Behind the stator of a 42 mm square push-rod actuator sits a bell that holds the rear bearing and carries the encoder; measured back from the stator's end face (bore 26 H7), the 22 x 6 mm bearing lies from 0 to 6 mm, coaxial with the bore for a 0.06 mm air gap, and pushes back with 255 N in service and 600 N in a fault. Four M3 tie screws on a 31 mm square have their heads at 9 mm, where a rear housing with a 38.4 mm square inside also starts, held by M2.5 screws at (16, 8.5) and (-16, -8.5) mm; an encoder board sits at 16.6 mm on M2 screws at (±15.5, 0), and its 1 mm high reader faces a code disc whose back is at 14.8 mm. On top, a cable cover takes M2 screws at 4.5 mm, 8.8 mm either side of centre, with a 12.4 mm wide socket between them whose wires need a way up, and we make 5,000 a year. The winding's insulator and connection board fill an octagonal ring, 27.6 mm inside and 37.3 mm across its flats, with 3 mm ears round the terminal pins at (±17.2, ±10.4) mm, whose tips reach 6.3 mm back; the socket stands on that board from 5.5 to 11.4 mm, its underside 16.4 mm above centre. Four 1.5 mm pegs at (±11.8, ±18.2) mm stand 0.25 mm out of the stator's end face.

So many posts, openings and seats on one piece call for a die casting, in A380. Only the stack face, the 25.98 mm spigot and the 22.01 mm bearing pocket are turned, the two diameters to ±0.007 mm and within 0.02 mm of each other, since they centre the rotor.

The bearing backs onto a shoulder with a 19.6 mm bore and 3 mm of metal behind it. About 58 mm² of the outer ring bears there, so a 600 N fault presses with 10 MPa.

The encoder board stands on two cast posts 7.6 mm high, which set its distance without spacers. Two more, 6 mm high, are tapped for the housing's screws. Eight small lips, 1.5 mm high, centre the housing with 0.12 mm of play, so its edges line up without machining. A notch 13.2 mm wide at the back opens the top for the plug and its wires, and leaves metal on both sides for the cover's screws.

The model, in build123d:

```python
"""Rear bell.

z = 0 is the stator's end face; Z points forward into the stator and Y up, so distances back from that face are negative.
STACK_FRONT, STACK_BACK, MIDDLE, CORE_BACK, REAR_BEARING and COVER_SCREWS count from the motor's mounting face, 30.5 mm further forward.
"""

from math import cos, radians, sin, tan
from build123d import *

FRAME = 42
HOLE_SQUARE = 31
FRONT_L = 8.5
REAR_L = 9
BELL_CORNER = 4
BELL_ROUND = 2.5
EDGE = 0.3  # usual lead-in and edge break
M2 = (2, 0.4)
M2_5 = (2.5, 0.45)
WALL, FLOOR, STOCK, CAST_ROUND, ROOT_ROUND = 1.8, 2, 0.3, 0.8, 0.5
DRAFT_OUT = 1.5
DRAFT_IN = 3
DRAFT_LONG_IN = 2
CAVITY_ROUND = 3
SPIGOT_D = 25.98
SPIGOT_H = 1
SHOULDER_D = 19.6
NICHE_D, PIT_D, PIT_DEPTH = 3.8, 2.5, 0.5  # room for the winding's terminals, and for the last sheet's pegs
TIE_HOLE_D = 3.4
NOTCH_W = 13.2
NOTCH_FLOOR = 16
NOTCH_ROUND = 1
LIP_L, LIP_W, LIP_H, LIP_AT, LIP_PLAY = 4, 1.6, 1.5, 9.6, 0.12  # these centre the housing
BOARD_POST_X, BOARD_POST_D, BOARD_POST_H, BOARD_TAP = 15.5, 4.4, 7.6, 5.5  # these hold the reader 0.8 off the disc
HOUSING_POST, HOUSING_POST_D, HOUSING_POST_H = (16, 8.5), 5, 6
RIB_DOWN = 16.8
SHEET = 0.5
STATOR_SHEETS = 44
STATOR_PEG_AT = (11.8, 18.2)
TERMINAL_AT = (17.2, 10.4)
CORE_SHEETS = 17
MAGNET_T = 2
BEARING_W = 6
POCKET_D = 22.01
SLEEVE_COLLAR_L = 1
SHOULDER_L = 0.5
COVER_SCREW_X = 8.8
COVER_SCREWS = (-35, -51.3)
STACK_L, CORE_L = STATOR_SHEETS * SHEET, CORE_SHEETS * SHEET
STACK_FRONT = -FRONT_L
STACK_BACK = STACK_FRONT - STACK_L
MIDDLE = (STACK_FRONT + STACK_BACK) / 2
CORE_BACK = MIDDLE - MAGNET_T / 2 - CORE_L
REAR_BEARING = CORE_BACK - SLEEVE_COLLAR_L - SHOULDER_L - BEARING_W  # its back face
QUARTERS = ((1, 1), (-1, 1), (-1, -1), (1, -1))
TIE_HOLES = [(x * HOLE_SQUARE / 2, y * HOLE_SQUARE / 2) for x, y in QUARTERS]
BOARD_POSTS = [(side * BOARD_POST_X, 0) for side in (1, -1)]
HOUSING_POSTS = [(side * HOUSING_POST[0], side * HOUSING_POST[1]) for side in (1, -1)]
TERMINALS, STATOR_PEGS = ([(i * x, j * y) for i, j in QUARTERS] for x, y in (TERMINAL_AT, STATOR_PEG_AT))
DOWN = (Align.CENTER, Align.CENTER, Align.MAX)


def slope(angle):
    return tan(radians(angle))


def polar(r, angle):
    return r * cos(radians(angle)), r * sin(radians(angle))


def turned(x, y, angle):
    c, s = polar(1, angle)
    return x * c - y * s, x * s + y * c


def frame_corners(width, corner):
    return [turned(width / 2, side * (width / 2 - corner), 90 * k) for k in range(4) for side in (-1, 1)]


def frame_outline(z, width, corner, radius):
    """A square with chamfered, rounded corners."""
    with BuildSketch(Plane.XY.offset(z)) as outline:
        Polygon(*frame_corners(width, corner), align=None)
        fillet(outline.vertices(), radius)
    return outline.sketch


def octagon(z, flat, radius):
    return frame_outline(z, 2 * flat, flat * (1 - slope(22.5)), radius)


def half_section(*points):
    """(radius, z) points, to be revolved about Z."""
    with BuildSketch(Plane.XZ) as section:
        Polygon(*points, align=None)
    return section.sketch


def tapered_pin(d, length, draft):
    """Section of a post or cored hole that is d across at z = 0 and widens over length (signed)."""
    return half_section((0, 0), (d / 2, 0), (d / 2 + abs(length) * slope(draft), length), (0, length))


def drilled(d, depth, drill_d, drill_depth):
    """Section of a blind hole going down from z = 0: d (a thread's outside) to depth, then the drill and its point."""
    point = drill_depth + drill_d / 2 / slope(59)
    step = [(d / 2, -depth), (drill_d / 2, -depth)] if d > drill_d else []
    return half_section((0, 0), (d / 2, 0), *step, (drill_d / 2, -drill_depth), (0, -point))


def solid_of(section):
    with BuildPart() as round_body:
        revolve(section, Axis.Z)
    return round_body.part


def roots(builder, z, centres, d):
    """The circles in which posts of about that diameter stand on the face at z."""
    return [edge for edge in builder.edges().filter_by(GeomType.CIRCLE)
            if edge.radius < d / 2 + 1 and any((edge.arc_center - Vector(x, y, z)).length < 0.01 for x, y in centres)]


def niches(floor, mouth):
    """Bays in a bell's wall for the insulator's terminal bosses."""
    with BuildPart() as bays:
        with Locations(*[(x, y, floor) for x, y in TERMINALS]):
            add(solid_of(tapered_pin(NICHE_D, mouth - floor, DRAFT_IN)))
        fillet(roots(bays, floor, TERMINALS, NICHE_D), ROOT_ROUND)
    return bays.part


def spigot_cut(face):
    """What the lathe takes off a bell's inner side; face is where the stack lies, and the spigot stands toward +Z from it."""
    r, tip = SPIGOT_D / 2, face + SPIGOT_H
    return [(FRAME, face), (r, face), (r, tip - EDGE), (r - EDGE, tip), (POCKET_D / 2 + EDGE, tip), (POCKET_D / 2, tip - EDGE)]


def notch(z, floor, width=NOTCH_W):
    with BuildSketch(Plane.XY.offset(z)) as way:
        with Locations((0, floor)):
            RectangleRounded(width, FRAME / 4, NOTCH_ROUND, align=(Align.CENTER, Align.MIN))
    return way.sketch


def rear_casting():
    """The rear bell as it leaves the die; z = 0 is where the stack lies."""
    tip, floor, seat = SPIGOT_H + STOCK, FLOOR - REAR_L, REAR_BEARING - STACK_BACK + STOCK
    hub, pocket = SPIGOT_D / 2 + STOCK, POCKET_D / 2 - STOCK
    with BuildPart() as bell:
        extrude(frame_outline(STOCK, FRAME, BELL_CORNER, BELL_ROUND), -REAR_L - STOCK, taper=DRAFT_OUT)
        chamfer(bell.faces().sort_by(Axis.Z)[0].edges(), EDGE)
        extrude(octagon(STOCK, FRAME / 2 - WALL, CAVITY_ROUND), floor - STOCK, taper=DRAFT_IN, mode=Mode.SUBTRACT)
        revolve(half_section((0, tip), (hub, tip), (hub + (tip - floor) * slope(DRAFT_IN), floor), (0, floor)), Axis.Z)
        fillet(bell.edges().filter_by_position(Axis.Z, floor - 0.01, floor + 0.01), CAST_ROUND)
        add(niches(floor, STOCK), mode=Mode.SUBTRACT)
        with Locations(*[(x, y, -PIT_DEPTH) for x, y in STATOR_PEGS]):
            add(solid_of(tapered_pin(PIT_D, PIT_DEPTH + STOCK, 3 * DRAFT_IN)), mode=Mode.SUBTRACT)
        # cored pocket and bore, tie holes, notch for the socket
        revolve(half_section((0, tip), (pocket, tip), (pocket - (tip - seat) * slope(DRAFT_IN), seat), (SHOULDER_D / 2, seat),
                             (SHOULDER_D / 2 - (seat + REAR_L) * slope(DRAFT_IN), -REAR_L), (0, -REAR_L)), Axis.Z, mode=Mode.SUBTRACT)
        with Locations(*[(x, y, -REAR_L) for x, y in TIE_HOLES]):
            add(solid_of(tapered_pin(TIE_HOLE_D - 0.1, REAR_L + STOCK, DRAFT_LONG_IN)), mode=Mode.SUBTRACT)
        extrude(notch(-REAR_L, NOTCH_FLOOR), REAR_L + STOCK, taper=-DRAFT_LONG_IN, mode=Mode.SUBTRACT)
        # lips that centre the housing
        with BuildSketch(Plane.XY.offset(-REAR_L)):
            with PolarLocations(FRAME / 2 - WALL - LIP_PLAY - LIP_W / 2, 4), Locations((0, LIP_AT), (0, -LIP_AT)):
                Rectangle(LIP_W, LIP_L)
        extrude(amount=-LIP_H, taper=2 * DRAFT_IN)
        # posts for the encoder board and the housing
        with Locations(*[(x, y, -REAR_L - BOARD_POST_H) for x, y in BOARD_POSTS]):
            add(solid_of(tapered_pin(BOARD_POST_D, BOARD_POST_H, DRAFT_LONG_IN)))
        fillet(roots(bell, -REAR_L, BOARD_POSTS, BOARD_POST_D), ROOT_ROUND)
        with Locations(*[(x, y, -REAR_L - HOUSING_POST_H) for x, y in HOUSING_POSTS]):
            add(solid_of(tapered_pin(HOUSING_POST_D, HOUSING_POST_H, DRAFT_LONG_IN)))
    return bell.part


def cover_holes(z):
    return [Location((side * COVER_SCREW_X, FRAME / 2, z), (-90, 0, 0)) for side in (1, -1)]


seat = REAR_BEARING - STACK_BACK
with BuildPart() as bell:
    add(rear_casting())
    # stack face, spigot and bearing pocket
    revolve(half_section(*spigot_cut(0), (POCKET_D / 2, seat), (0, seat), (0, REAR_L), (FRAME, REAR_L)), Axis.Z, mode=Mode.SUBTRACT)
    with Locations(*[Location((x, y, -REAR_L - BOARD_POST_H), (180, 0, 0)) for x, y in BOARD_POSTS]):
        add(solid_of(drilled(M2[0], BOARD_TAP, M2[0] - M2[1], BOARD_TAP + 3 * M2[1])), mode=Mode.SUBTRACT)
    with Locations(*HOUSING_POSTS):
        Hole(M2_5[0] / 2)
    with Locations(*cover_holes(COVER_SCREWS[0] - STACK_BACK)):
        Cylinder(M2[0] / 2, FRAME / 2 - RIB_DOWN, align=DOWN, mode=Mode.SUBTRACT)

result = bell.part
```
